This is the main body of a small four-wheel robot chassis for classrooms. Datum: ground level, midway between axles and sides; x sideways, y rearward.

- Four gearmotors: wheel axes at y ±66, height 32.5; mounting faces at x ±54.5, facing outward. Each face has a 7.8 mm boss on the axis, a 4 mm knob 11.25 mm toward mid-chassis, and two M3 screws 9 mm the other way, 8.75 mm above and below.
- Wheel hubs start at x ±57.5. Tyres are 65 mm in diameter, between x 60.5 and 86.5.
- Deck: underside at 74.5; M3 screws from above at (±48, 58.5), (-48, -62), (48, -53.5).
- Cell holder: 77 x 57.5 mm, centred on (0, 1.5), underside at 19.5; M3 screws from above at (±30.5, -1).
- Loads: 8 N on the deck; 4 N upward and 2.4 N sideways at each tyre.
- Shield the tyres from frontal knocks and offer M3 slots for line sensors in front.
- Keep 12 mm ground clearance and stay within 210 mm width.
- 3,000 a year, indoors.

One folded sheet can hold the motors, deck and cells without separate brackets. I laser-cut it from 1.5 mm 5052-H32, which bends to a 1.5 mm inside radius, then fold and powder-coat it.

The floor lies 18 mm above ground. Lips 9.5 mm high stiffen its sides, and four 40 mm towers rise from them to the deck. Their tops turn inward as flanges with 4.2 mm holes for press-in nuts. The sheet fills 1.5 mm of the 3 mm between gearmotor and wheel hub.

At axle height the holes leave 26.6 mm of tower. It sees 4 x 18.25 + 2.4 x 32.5 = 151 N mm, or 15 MPa. The lower motor holes end 1 mm above the bend, where folding would pull them oval, so they are drilled afterwards.

The bumper is 184 mm wide, 5.5 mm past the tyres on each side, and tilts up by 6 degrees. A 76 mm slot leaves two short bends to fold. Slots 3.4 mm wide take the line sensors.

The part in CadQuery (millimetres):

```python
"""Base. Its z = 0 is the floor's underside, 18 mm above ground; x and y are the brief's."""

from math import acos, atan2, cos, degrees, hypot, radians, sin
import cadquery as cq

SIDES = (-1, 1)
WHEEL_R = 32.5
AXLE_Y = 66
SHEET = 1.5
BEND_R = 1.5
BEND_OUT = BEND_R + SHEET
M3_CLEAR = 3.4
CLINCH_HOLE = 4.2  # M3 self-clinching nut
FLOOR_Z = 18
BASE_HALF = 56
FLOOR_HALF = BASE_HALF - BEND_OUT
BASE_REAR, BASE_REAR_R = 91.5, 12.5
BEND_RELIEF = 0.8
FLOOR_NECK = FLOOR_HALF - BEND_RELIEF
LIP_H, LIP_FRONT, LIP_R = 9.5, -100, 3
TOWER_Y, TOWER_W, TOWER_H = 58, 40, 56.5
TOWER_END = TOWER_Y + TOWER_W / 2
FLANGE_IN, FLANGE_R = 43, 3
DECK_SCREWS = [(-48, 58.5), (48, 58.5), (-48, -62), (48, -53.5)]
WINDOW, WINDOW_X, WINDOW_YS = (31.5, 16.3), 31.5, (73.5, -75)
REAR_SLOT, REAR_SLOT_Y, REAR_SLOT_PITCH = (33.5, M3_CLEAR), 69.5, 14.2
HOLDER_SCREW_X, HOLDER_SCREW_Y = 30.5, -1
SHAFT_HOLE, KNOB_HOLE = 8.4, 5
BUMPER_Y, BUMPER_TILT = -101.5, 6
BUMPER_DEPTH, BUMPER_FRONT_HALF = 29.2, 48.8
WING_BACK, WING_TIP_X, WING_TIP_R = 1, 87.5, 4.5
BEND_SLOT = (76, 6)
SENSOR_SLOT_Y, SENSOR_SLOT_L, SENSOR_SLOT_PITCH = 19.5, 27.5, 30.8
WING_SLOT = ((49.3, 19.5), (73.8, 8.5))
BUMPER_HOLE_X, BUMPER_HOLE_Y = 25.8, 10
MOUNT_X, MOUNT_Y = -9, 8.75
MODULE = 0.5
SMALL_TEETH = 9
BIG_TEETH = 36
IDLER_X = MODULE * (SMALL_TEETH + BIG_TEETH) / 2


def mirrored(*points):
    """Each (x, y) on both sides of the robot."""
    return [(side * x, y) for x, y in points for side in SIDES]


def fan(plane, centre, start, sweep):
    """The section of a bend."""

    def at(radius, part):
        angle = radians(start + part * sweep)
        return centre[0] + radius * cos(angle), centre[1] + radius * sin(angle)

    return (
        plane.moveTo(*at(BEND_R, 0))
        .threePointArc(at(BEND_R, 0.5), at(BEND_R, 1))
        .lineTo(*at(BEND_OUT, 1))
        .threePointArc(at(BEND_OUT, 0.5), at(BEND_OUT, 0))
        .close()
    )


def floor():
    wide = (
        cq.Workplane("XY")
        .moveTo(0, (TOWER_END + LIP_FRONT) / 2)
        .rect(2 * FLOOR_HALF, TOWER_END - LIP_FRONT)
        .extrude(SHEET)
    )
    return (
        cq.Workplane("XY")
        .moveTo(0, (BASE_REAR + BUMPER_Y) / 2)
        .rect(2 * FLOOR_NECK, BASE_REAR - BUMPER_Y)
        .extrude(SHEET)
        .edges("|Z and >Y")
        .fillet(BASE_REAR_R)
        .union(wide)
        .pushPoints(mirrored(*[(WINDOW_X, y) for y in WINDOW_YS]))
        .slot2D(*WINDOW, angle=90)
        .extrude(SHEET, combine="cut")
        .pushPoints([(0, REAR_SLOT_Y + i * REAR_SLOT_PITCH) for i in (-1, 0, 1)])
        .slot2D(*REAR_SLOT)
        .extrude(SHEET, combine="cut")
        .pushPoints([(0, BUMPER_Y)])
        .slot2D(*BEND_SLOT)
        .extrude(SHEET, combine="cut")
        .pushPoints(mirrored((HOLDER_SCREW_X, HOLDER_SCREW_Y)))
        .circle(CLINCH_HOLE / 2)
        .extrude(SHEET, combine="cut")
    )


def bumper():
    """The bend lies on y = 0, and the bumper toward -y."""
    tip_y = -WING_BACK - WING_TIP_R
    reach_x, reach_y = BUMPER_FRONT_HALF - WING_TIP_X, -BUMPER_DEPTH - tip_y
    angle = atan2(reach_y, reach_x) + acos(WING_TIP_R / hypot(reach_x, reach_y))
    touch = (WING_TIP_X + WING_TIP_R * cos(angle), tip_y + WING_TIP_R * sin(angle))
    plate = (
        cq.Workplane("XY")
        .moveTo(0, 0)
        .lineTo(FLOOR_NECK, 0)
        .lineTo(FLOOR_NECK, -WING_BACK)
        .lineTo(WING_TIP_X, -WING_BACK)
        .threePointArc((WING_TIP_X + WING_TIP_R, tip_y), touch)
        .lineTo(BUMPER_FRONT_HALF, -BUMPER_DEPTH)
        .lineTo(0, -BUMPER_DEPTH)
        .close()
        .extrude(SHEET)
        .mirror("YZ", union=True)
        .pushPoints([(0, 0)])
        .slot2D(*BEND_SLOT)
        .extrude(SHEET, combine="cut")
        .pushPoints([(i * SENSOR_SLOT_PITCH, -SENSOR_SLOT_Y) for i in (-1, 0, 1)])
        .slot2D(SENSOR_SLOT_L, M3_CLEAR)
        .extrude(SHEET, combine="cut")
        .pushPoints(mirrored((BUMPER_HOLE_X, -BUMPER_HOLE_Y)))
        .circle(M3_CLEAR / 2)
        .extrude(SHEET, combine="cut")
    )
    (ax, ay), (bx, by) = WING_SLOT
    for side in SIDES:
        plate = (
            plate.pushPoints([(side * (ax + bx) / 2, -(ay + by) / 2)])
            .slot2D(hypot(bx - ax, by - ay) + M3_CLEAR, M3_CLEAR, angle=side * degrees(atan2(ay - by, bx - ax)))
            .extrude(SHEET, combine="cut")
        )
    return plate


def wall(side):
    """A lip with its two towers, between the bends: along the robot, and up from the floor's underside."""
    depth = -side * SHEET
    return (
        cq.Workplane("YZ", origin=(side * BASE_HALF, 0, 0))
        .moveTo(LIP_FRONT, BEND_OUT)
        .rect(TOWER_END - LIP_FRONT, LIP_H - BEND_OUT, centered=False)
        .extrude(depth)
        .edges("<Y and >Z")
        .fillet(LIP_R)
        .pushPoints(mirrored((TOWER_Y, TOWER_H / 2)))
        .rect(TOWER_W, TOWER_H - 2 * BEND_OUT)
        .extrude(depth)
        .pushPoints(mirrored((AXLE_Y, WHEEL_R - FLOOR_Z)))
        .circle(SHAFT_HOLE / 2)
        .extrude(depth, combine="cut")
        .pushPoints(mirrored((AXLE_Y - IDLER_X, WHEEL_R - FLOOR_Z)))
        .circle(KNOB_HOLE / 2)
        .extrude(depth, combine="cut")
    )


def flanges(side):
    """The two flanges of one side, which carry the deck."""
    return (
        cq.Workplane("XY", origin=(0, 0, TOWER_H))
        .pushPoints([(side * (FLANGE_IN + FLOOR_HALF) / 2, y) for y in (-TOWER_Y, TOWER_Y)])
        .rect(FLOOR_HALF - FLANGE_IN, TOWER_W)
        .extrude(-SHEET)
        .edges("|Z")
        .edges("<X" if side > 0 else ">X")
        .fillet(FLANGE_R)
        .pushPoints([at for at in DECK_SCREWS if at[0] * side > 0])
        .circle(CLINCH_HOLE / 2)
        .extrude(-SHEET, combine="cut")
    )


MOTOR_HOLES = [(end * (AXLE_Y - MOUNT_X), WHEEL_R - FLOOR_Z + up * MOUNT_Y) for end in SIDES for up in SIDES]

base = floor()
for side in SIDES:
    start = 0 if side > 0 else 90
    lip_bend = fan(cq.Workplane("XZ", origin=(0, LIP_FRONT, 0)), (side * FLOOR_HALF, BEND_OUT), -start, -90)
    base = base.union(lip_bend.extrude(LIP_FRONT - TOWER_END)).union(wall(side))
    for y in (-TOWER_Y, TOWER_Y):
        tower_bend = fan(cq.Workplane("XZ", origin=(0, y, 0)), (side * FLOOR_HALF, TOWER_H - BEND_OUT), start, 90)
        base = base.union(tower_bend.extrude(TOWER_W / 2, both=True))
    base = base.union(flanges(side))
    bumper_bend = fan(
        cq.Workplane("YZ", origin=(side * BEND_SLOT[0] / 2, 0, 0)), (BUMPER_Y, BEND_OUT), -90, -BUMPER_TILT
    )
    base = base.union(bumper_bend.extrude(side * (FLOOR_NECK - BEND_SLOT[0] / 2)))

base = base.union(
    bumper()
    .translate((0, BUMPER_Y, 0))
    .rotate((0, BUMPER_Y, BEND_OUT), (-1, BUMPER_Y, BEND_OUT), BUMPER_TILT)
)
base = base.cut(
    cq.Workplane("YZ").pushPoints(MOTOR_HOLES).circle(M3_CLEAR / 2).extrude(BASE_HALF, both=True)
)

result = base
```
